Six Peltier modules, 35 mm square, stand on this sink in a thermal cycler and give it their 350 W, plus the heat they draw from the samples, in a room of up to 28 °C. From the centre of its top face they lie at x 0 and ±36, y ±18 mm, on thin graphite foil, each clamped with 960 N by an M3 x 25 screw from below, on washer and disc springs 9 mm wide and 5.5 mm high, into a thread that starts 4 mm above the face and is 5.8 mm deep; a seal frame needs M3 threads at (±75, ±28). The sink hangs in a 131 x 122 mm window of a sheet whose top is 6 mm below the face, with M3 nuts at (±85.5, ±48), bears 200 N from the lid, and is cooled along y in a channel 128 mm wide that ends 55 mm below the face; 4,000 a year.

Air passes straight along y, so the section can be the same from end to end. I extrude it in 6063-T6 and saw it to 120 mm.

Twenty fins, 42 mm high at 6.5 mm pitch, fill the channel and offer 20 x 2 x 42 x 120 = 0.20 m². They thin from 2.6 mm to 1.6 mm, which leaves gaps of 4.4 mm on average. At 42 / 4.4 = 9.5 times as deep as wide, the die's tongues can bear that. I estimate 0.17 K/W, still to be tested.

The top is milled flat, as thin foil can't fill the hollows of an extruded face. Under each module a 10 mm pocket runs up through the fins to a seat 10.5 mm below the top. The screw then has 25 - 5.5 - 10.5 - 4 = 5 mm of thread, and doesn't bottom. The 12 mm base keeps solid metal over these seats.

Ears 6 mm thick rest on the sheet. Held only at its screws, each would see 100 x 22.4 / (120 x 6² / 6) = 3 MPa.

CAD program (CadQuery, mm):

```python
"""Heat sink. An extruded comb that hangs in the sheet's window by its ears."""

import cadquery as cq

CLEAR = 3.4
PITCH = 9
CLAMP_SEAT = 10.5
CLAMP_ROOM = 10
MODULES = [(x * PITCH, y * PITCH) for y in (-2, 2) for x in (-4, 0, 4)]  # a screw on disc springs clamps each through its middle with 960 N, 0.8 MPa
SINK, SINK_BASE, EAR_T, FINS, FIN_PITCH, FIN_T, FIN_H = (180, 120), 12, 6, 20, 6.5, 2, 42
SINK_SCREWS = [(x, y) for x in (-85.5, 85.5) for y in (-48, 48)]
RETAINER_SCREWS = [(x, y) for x in (-75, 75) for y in (-28, 28)]


def sink_section():
    """Corners of the extruded section, with its top face at 0."""
    half = (FINS - 1) * FIN_PITCH / 2
    fins = [(k * FIN_PITCH - half + dx, -SINK_BASE - dz) for k in range(FINS) for dx, dz in ((-FIN_T / 2 - 0.3, 0), (0.2 - FIN_T / 2, FIN_H), (FIN_T / 2 - 0.2, FIN_H), (FIN_T / 2 + 0.3, 0))]
    x = SINK[0] / 2
    return [(x, 0), (-x, 0), (-x, -EAR_T), (fins[0][0], -EAR_T), *fins, (fins[-1][0], -EAR_T), (x, -EAR_T)]


sink = (
    cq.Workplane("XZ")
    .polyline(sink_section())
    .close()
    .extrude(SINK[1] / 2, both=True)
    .copyWorkplane(cq.Workplane("XY"))
    .pushPoints(SINK_SCREWS + MODULES)
    .hole(CLEAR)
    .copyWorkplane(cq.Workplane("XY"))
    .pushPoints(RETAINER_SCREWS)
    .hole(3)
)
clamp_rooms = (
    cq.Workplane("XY", origin=(0, 0, -SINK_BASE - FIN_H))
    .pushPoints(MODULES)
    .circle(CLAMP_ROOM / 2)
    .extrude(SINK_BASE + FIN_H - CLAMP_SEAT)
)

result = sink.cut(clamp_rooms)
```
